A wafer port's plate, 16 mm thick, hangs from a lift carriage at its right rear, and this bracket joins the two. Origin is the port's centre on the plate's top face, x to the right, y to the rear, in mm. The bracket lies on the plate, whose right edge is at x 227. The carriage's upright face is at y 156, with holes for M5 at x 184 and 214 and a 6 mm dowel at x 199, all 12.5 up. An 8 mm gusset stands on the bracket at x 217 to 225, with M4 threads in its foot at y 60 and 130, and is screwed to the carriage up to 95 high. A pod guide fills the space left of x 174. The load is 260 N at the origin, lifted 100 times a day. 300 a year, in cleanroom air.

The load hangs 156 mm in front of the carriage, a moment of 41 N m. On the bracket's two rear screws alone, 12.5 mm above its lower edge, that would be about 3.2 kN. The gusset's upper screw, at 95 mm, brings it down to some 430 N. So the bracket can stay a low block, 25 mm high, with the gusset on its back.

It fills the width from x 175 to the plate's edge, and runs forward to y 30. Five M5 screws go down into the plate in two staggered rows. The plate wants to tip about its right edge with 260 × 227 = 59 N m; shared over the rows, this alone puts about 370 N on the worst screw. Their heads are sunk 5.5 mm.

The gusset's foot screws enter from below, so their heads are sunk into the underside and the plate covers them. I mill it from 6061, since its threads and dowel hole need true faces, and anodise it black.

The model, in FreeCAD:

```python
"""Lift bracket."""

import FreeCAD as App
import Part
from FreeCAD import Vector

PRESS = 0.03
REAR = Vector(0, 1, 0)
UP = Vector(0, 0, 1)
DOWN = Vector(0, 0, -1)
PITCH = {1.6: 0.35, 2: 0.4, 3: 0.5, 4: 0.7, 5: 0.8, 6: 1, 8: 1.25, 10: 1.5}
CLEAR = {1.6: 1.8, 3: 3.4, 4: 4.5, 5: 5.5, 6: 6.6}
COUNTERBORE = {3: 6.5, 4: 8, 5: 10, 6: 11}
COLUMN_Y = (30, 204)
PLATE_HALF = 227
CARRIAGE_Y = (156, 168)
BRACKET_X, BRACKET_Y, BRACKET_H = (175, PLATE_HALF), (COLUMN_Y[0], CARRIAGE_Y[0]), 25
BRACKET_SCREWS = [(183, 40), (183, 84), (183, 128), (202, 62), (202, 106)]
BRACKET_REAR_X, BRACKET_DOWEL_X, DOWEL_D = (184, 214), 199, 6
GUSSET_X = (217, 225)
GUSSET_SCREW_Y = (60, 130)


def drill(shape, points, way, d, depth):
    """Drills at each point; way points out of the work."""
    for point in points:
        shape = shape.cut(Part.makeCylinder(d / 2, depth, point, -way))
    return shape


def tap(shape, points, way, size, depth):
    """A blind thread, with its core drilled three pitches further."""
    shape = drill(shape, points, way, size, depth)
    return drill(shape, points, way, size - PITCH[size], depth + 3 * PITCH[size])


def counterbore(shape, points, way, size, sink, depth):
    shape = drill(shape, points, way, CLEAR[size], depth)
    return drill(shape, points, way, COUNTERBORE[size], sink)


BRACKET_REAR_HOLES = [Vector(x, BRACKET_Y[1], BRACKET_H / 2) for x in BRACKET_REAR_X]
DOWEL_HOLE = [Vector(BRACKET_DOWEL_X, BRACKET_Y[1], BRACKET_H / 2)]
GUSSET_FOOT_HOLES = [Vector(sum(GUSSET_X) / 2, y, 0) for y in GUSSET_SCREW_Y]


def make_lift_bracket():
    bracket = Part.makeBox(
        BRACKET_X[1] - BRACKET_X[0],
        BRACKET_Y[1] - BRACKET_Y[0],
        BRACKET_H,
        Vector(BRACKET_X[0], BRACKET_Y[0], 0),
    )
    for x, radius in zip(BRACKET_X, (8, 2)):
        middle = Vector(x, BRACKET_Y[0], BRACKET_H / 2)
        corner = [e for e in bracket.Edges if e.CenterOfMass.distanceToPoint(middle) < 0.001]
        bracket = bracket.makeFillet(radius, corner)
    screws = [Vector(x, y, BRACKET_H) for x, y in BRACKET_SCREWS]
    bracket = counterbore(bracket, screws, UP, 5, 5.5, BRACKET_H)
    bracket = counterbore(bracket, GUSSET_FOOT_HOLES, DOWN, 4, 4.5, BRACKET_H)
    bracket = tap(bracket, BRACKET_REAR_HOLES, REAR, 5, 15)
    return drill(bracket, DOWEL_HOLE, REAR, DOWEL_D + PRESS, 12)


result = make_lift_bracket()
Part.show(result)
```
